There is an 84 mm square window in the roof of the cast gear case behind the robot's elbow, over the wrist drive's large belt pulleys. Technicians look in there to check the belts. It needs a removable cover that keeps fingers and grinding dust out.

From the window's centre, the case has four M4 threads at 56 mm along the forearm and 54 mm across, each way. The roof is flat for 160 mm along and about 132 mm across, centred on the window, and curves away beyond. It is a cast and painted surface, not machined.

No load, apart from a tool or a hand laid on it. The forearm moves, so it mustn't rattle. 30 a year.

Nothing here needs a third dimension, so it is a flat plate cut by laser from S235, with four 4.5 mm holes. After that it is only deburred all round and painted like the case, since bare S235 would rust.

The screw pattern of 112 × 108 mm sets the size. I make the plate 150 × 130 mm, which leaves 19 and 11 mm from the holes to the edges and stays on the flat of the roof. It overlaps the window by 33 mm along and 23 mm across, a long path for dust without a gasket.

At 3 mm it is stiff enough for a hand over an 84 mm opening, and it doesn't drum when the forearm moves. The corners are rounded to 5 mm, since people reach over it. The holes have 0.5 mm of play, enough for threads drilled in a casting.

The model, in OpenSCAD:

```openscad
// Top hatch.

$fn = 96;

eps = 0.01;

CLEARANCE_M4 = 4.5;
TOP_HATCH_SIZE = [150, 130, 3];
TOP_HATCH_SCREWS = corners_of(56, 54);
corner_radius = 5;

function corners_of(x, y) = [[x, y], [-x, y], [-x, -y], [x, -y]];

module rounded_rectangle(x, y, r) {
    offset(r = r)
        square([x - 2 * r, y - 2 * r], center = true);
}

module top_hatch(size, holes) {
    difference() {
        linear_extrude(height = size[2])
            rounded_rectangle(size[0], size[1], corner_radius);
        for (p = holes)
            translate([p[0], p[1], -eps])
                cylinder(d = CLEARANCE_M4, h = size[2] + 2 * eps);
    }
}

top_hatch(TOP_HATCH_SIZE, TOP_HATCH_SCREWS);
```
